A compound gear takes the drive from a servo's motor pinion to the next wheel. It turns on a fixed 1.5 mm steel pin and rests on a boss 3.6 mm across; heights are from that boss's face.

- Motor pinion: 9 teeth, module 0.3, 20°, shift +0.35, 8.55 mm away, from −0.7 to 1.5 mm. Its axis can lie slightly off.
- Next wheel: 50 teeth, module 0.3, 20°, shift −0.3, 9.0 mm away, from 1.3 to 2.9 mm.
- Another gear on the same pin rests on top, at 3.2 mm.
- Round the boss the floor is at −0.3 mm. A wall stands 7.6 mm from the pin.

Stalled, it passes on 18 mN m; free, it turns at 3,400 rpm. It runs greased, in damp air and up to 40 °C. Volume is 100,000 a year, and the servo has a mass limit.

The centres settle the teeth: 57 in the first mesh leaves 48 for the wheel, and 60 in the second leaves 10 for the pinion. Both are one moulding in PA6, light and quiet at 3,400 rpm. The tooth force in the second mesh is 18 / 1.5 = 12 N at stall. With one pair of teeth in contact, that puts about 35 MPa on the pinion's roots. PA6 yields at 45 to 50 MPa in room air, but damp and 40 °C bring it down to about 35 or less, so the pinion has no sure margin for a stall there. Stall damp gears at 40 °C before release; if their teeth bend, the gear must be moulded in acetal, which still holds about 50 MPa, in a cavity cut for its greater shrinkage.

The wheel is 1.0 mm thick, so at rest the next wheel lies 0.3 mm above it. The pinion fills the remaining 2.2 mm up to the gear that rests on it. Tips reach 7.37 mm, clear of the wall.

The wheel's teeth are a further 0.04 mm thinner than normal backlash needs, for the motor axis that may lie off. Profile shifts mirror those of the mating gears and strengthen the 10-tooth pinion.

The bore is 1.53 mm, 0.03 mm over the pin, from a ground core. Three pin gates keep the wheel round. Their scars lie in dimples 0.3 mm deep on the underside.

The model, in build123d:

```python
"""First gear, at its height in the servo: the face of the boss it rests on, zero in the brief, is at z = 22.9 here."""

from collections import namedtuple
from math import acos, cos, pi, radians, sin, tan
from build123d import *

DRAFT = 0.5
LEAD_IN = 0.3
Mesh = namedtuple("Mesh", "module pressure_angle teeth shift addendum clearance backlash wheel_thinning", defaults=[0])
MESH_1 = Mesh(0.3, 20, (9, 48), (0.35, -0.35), (1.0, 0.9), (0.35, 0.4), 0.04, wheel_thinning=0.04)  # more backlash, for the play of the motor's pilot
MESH_2 = Mesh(0.3, 20, (10, 50), (0.3, -0.3), (1.0, 0.9), (0.35, 0.25), 0.055)
ROOT_ROUND = 0.4  # in modules
GEAR_BORE = 1.53  # runs greased on its pin; ground cores, tuned at first shots
WHEEL_1, PINION_1 = (22.9, 23.9), (23.9, 26.1)
GATES, GATE_R, DIMPLE_D, DIMPLE_DEPTH = 3, 5.2, 1.2, 0.3  # the compound gears' gate scars lie sunk, off the thrust faces


def level(z):
    return Plane.XY.offset(z)


def lean(height, angle=DRAFT):
    return height * tan(radians(angle))


def section(points, x=0.0):
    """Half a section, as (radius, z), about an upright axis at x."""
    with BuildSketch(Plane.XZ) as half:
        with BuildLine():
            Polyline([(x + r, z) for r, z in points], close=True)
        make_face()
    return half.sketch


def socket(d, mouth, floor, x=0.0, lead=LEAD_IN, draft=0):
    """Half section of a blind hole with a lead-in at its mouth."""
    way = 1 if floor > mouth else -1
    return section([(0, mouth), (d / 2 + lead, mouth), (d / 2, mouth + way * lead), (d / 2 - lean(abs(floor - mouth), draft), floor), (0, floor)], x)


def polar(r, angle):
    return r * cos(angle), r * sin(angle)


def teeth(z, mesh, member):
    """The pinion (member 0) or wheel (1) of a mesh: involute, with round roots. On +x the pinion has a tooth, the wheel a gap."""
    module, count, shift = mesh.module, mesh.teeth[member], mesh.shift[member]
    alpha, pitch_r = radians(mesh.pressure_angle), module * count / 2
    base_r, tip_r = pitch_r * cos(alpha), pitch_r + module * (mesh.addendum[member] + shift)
    root_r = pitch_r - module * (mesh.addendum[1 - member] + mesh.clearance[member] - shift)
    foot_r, step = root_r + module * ROOT_ROUND, 2 * pi / count
    thinning = mesh.backlash / 2 + member * mesh.wheel_thinning

    def half_angle(r):
        roll = acos(base_r / max(r, base_r))
        return (pi / 2 + 2 * shift * tan(alpha) - thinning / module) / count + tan(alpha) - alpha - tan(roll) + roll

    radii = [foot_r + (tip_r - foot_r) * k / 7 for k in range(8)]
    with BuildSketch(level(z)) as gear:
        with BuildLine():
            for k in range(count):
                at = (k + member / 2) * step
                rising = [polar(r, at - half_angle(r)) for r in radii]
                falling = [polar(r, at + half_angle(r)) for r in radii]
                Spline(rising)
                ThreePointArc(rising[-1], polar(tip_r, at), falling[-1])
                Spline(falling[::-1])
                ThreePointArc(falling[0], polar(root_r, at + step / 2), polar(foot_r, at + step - half_angle(foot_r)))
        make_face()
    return gear.sketch


def pinion(z, mesh):
    return teeth(z, mesh, 0)


def wheel(z, mesh):
    return teeth(z, mesh, 1)


def running_bore(bottom, top):
    """Half section of a gear's running bore, with a lead-in where it drops on to its pin."""
    return socket(GEAR_BORE, bottom, top)


def gate_dimples(z):
    with BuildSketch(level(z)) as plan:
        with PolarLocations(GATE_R, GATES):
            Circle(DIMPLE_D / 2)
    return plan.sketch


with BuildPart() as gear:
    extrude(wheel(WHEEL_1[0], MESH_1), WHEEL_1[1] - WHEEL_1[0])
    extrude(pinion(PINION_1[0], MESH_2), PINION_1[1] - PINION_1[0])
    extrude(gate_dimples(WHEEL_1[0]), DIMPLE_DEPTH, mode=Mode.SUBTRACT)
    revolve(running_bore(WHEEL_1[0], PINION_1[1]), Axis.Z, mode=Mode.SUBTRACT)

result = gear.part
```
